Workers need a stop box and a tablet at hand height on a tote-carrying robot. Your part is the post that holds both; 1,200 are needed a year.

Heights are from the underside of the carrier's steel frame, which is 325 mm above the ground. The post stands against the frame's front face, 75 high and 4 thick, with its centreline 49 mm in from the frame's corner. A 4 mm gusset, 59 high from the underside, is welded between the post's outboard side and that corner, and a 3 mm cap is welded on the post's top. On its front, the stop box's plate takes two M4 screws on the centreline, at 381 and 533. On its rear, the tablet arm's foot takes two M4 screws at 501 and 537, 8 mm outboard of the centreline; the foot reaches up to 545.

People will lean on it: reckon with 500 N at the top, from any side. Indoors, painted like the frame.

A load from any side suits a square tube. I take 50 x 50 x 4 in S235, saw it to 565 mm, drill and tap it, and weld it to the frame. That needs no tooling.

The length leaves 20 mm above the arm's foot. From the frame's top edge to the post's end is a lever of 490 mm, so 500 N gives 245 N·m. The tube's section modulus is about 9,800 mm³ with its rounded corners, and the stress is 25 MPa. The section is thus far stronger than bending asks. The joint is the weaker spot: a push from front or rear would twist the frame's 4 mm face, so the post mustn't go without the gusset, which takes that push to the frame's corner. If the gusset takes all of it, 500 N at 535 mm above its middle gives 268 N·m, or 298 N·m in its own plane, as it stands 26° askew. Its section modulus is 4 x 59² / 6 = 2,320 mm³, and the stress is 128 MPa, against 235 MPa at yield in S235.

The wall is set by the screws: 4 mm gives M4 one diameter of thread, so nobody has to hold nuts inside a closed tube. At 50 mm wide, the post offers a flat face for the box's plate, and room for the arm's screws 8 mm off centre, clear of the rounded corners.

CAD program (CadQuery, mm):

```python
"""Mast."""

import cadquery as cq

HEIGHT = 300
BEARER_H = 25
FRAME_LOW = HEIGHT + BEARER_H
MAST_W = 50
MAST_T = 4
MAST_R = 6
MAST_L = 565
BOX_Z = 776
BOX_BOLTS = (82, -70)
BALL_Z = 844
BALL_HOLES = 36
BALL_ASIDE = 8


def span(size, middle=0):
    return middle - size / 2, middle + size / 2


def block(width, length, radius):
    return (
        cq.Workplane("XY")
        .rect(width, width)
        .extrude(length)
        .edges("|Z")
        .fillet(radius)
    )


def pins(points, d, depth):
    return cq.Workplane("XZ").pushPoints(points).circle(d / 2).extrude(depth)


MAST_FRONT_HOLES = [(0, BOX_Z + v - FRAME_LOW) for v in BOX_BOLTS]
MAST_REAR_HOLES = [(BALL_ASIDE, z - FRAME_LOW) for z in span(BALL_HOLES, BALL_Z)]

mast = (
    block(MAST_W, MAST_L, MAST_R)
    .cut(block(MAST_W - 2 * MAST_T, MAST_L, MAST_R - MAST_T))
    .cut(pins(MAST_FRONT_HOLES, 4, MAST_W))
    .cut(pins(MAST_REAR_HOLES, 4, -MAST_W))
)

result = mast
```
